The clamp handle of a lid turns on two short pins, one per side, and each pin also carries torque from the handle's arm to a hook. Take the inner face of the bush's flange as zero and measure outward. The bronze bush has a 10 mm bore and ends at 12.5 mm. The hook fills 12.5 to 15.5, a loose spacer 15.5 to 33.5, and the arm 33.5 to 35.5. Hook and arm have holes of 10.2 mm with two flats 7.05 mm apart. An M4 x 10 screw with a 1 mm washer clamps the arm from outside.

On the inner side, a disc spring (20 x 10.2 mm, 1.15 mm high when free) must be held at 0.75 mm against the flange, to give the handle some friction. A moving part passes 3 mm inside the flange. One pin may take 7.7 N m, swing 70 degrees. We need 4,000 a year.

One turned pin does three jobs along its length. The head, 20 mm across and 1.5 mm thick, covers the disc spring. With the spring at 0.75 mm it stays 0.75 mm clear of the moving part.

The journal is 9.95 mm in diameter and 13.25 mm long: the bush's 12.5 mm plus the spring. It ends level with the bush, where its shoulder meets the hook.

From there two flats, 7 mm apart, run for 22.6 mm through hook, spacer and arm. They stop 0.4 mm short of the arm's outer face, so the washer clamps the stack and not the pin. The M4 thread is 11 mm deep for the screw's 8.6 mm.

The thin arm is the worst place for the torque: 7.7 N m over a 3.5 mm lever gives about 2,180 N on 5.7 mm² of flat, or 385 MPa, once the pressure is even. Before that, the edges of the flats see up to 580 MPa and yield a little. Cold-drawn 303 with a yield point of at least 400 MPa just bears that, and the clamped faces help by friction. The flats are milled after turning.

The model, in CadQuery:

```python
"""Pivot pin. Z points outward; its zero is the head's face under the spring, 0.75 mm inward of the bush flange's inner face."""

import cadquery as cq

MEDIUM = 2
HEAVY = 3
M4 = 4
POST_X = 92.5
FRAME_HALF = 83
PIVOT_D = 10
PIVOT_FLATS = 7
HOOK_X = POST_X - HEAVY / 2
ARM_X = 112


def double_d(d, flats):
    return cq.Sketch().circle(d / 2).rect(d + 2, flats, mode="i")


PIVOT_BUSH = dict(flange=20, flange_l=1.5, thread=14, length=HOOK_X - FRAME_HALF + HEAVY, bore=PIVOT_D)  # M14 x 1; a nut clamps it in the frame
PIVOT_PIN = dict(head=20, head_l=1.5, d=PIVOT_D - 0.05, journal=PIVOT_BUSH["flange_l"] + PIVOT_BUSH["length"] + 0.75, keyed=ARM_X + MEDIUM - HOOK_X - 0.4, tapped=11)

p = PIVOT_PIN
pin = (
    cq.Workplane("XY")
    .circle(p["head"] / 2)
    .extrude(-p["head_l"])
    .faces(">Z")
    .workplane()
    .circle(p["d"] / 2)
    .extrude(p["journal"])
    .faces(">Z")
    .workplane()
    .placeSketch(double_d(p["d"], PIVOT_FLATS))
    .extrude(p["keyed"])
    .faces(">Z")
    .workplane()
    .hole(M4, p["tapped"])
)

result = pin
```
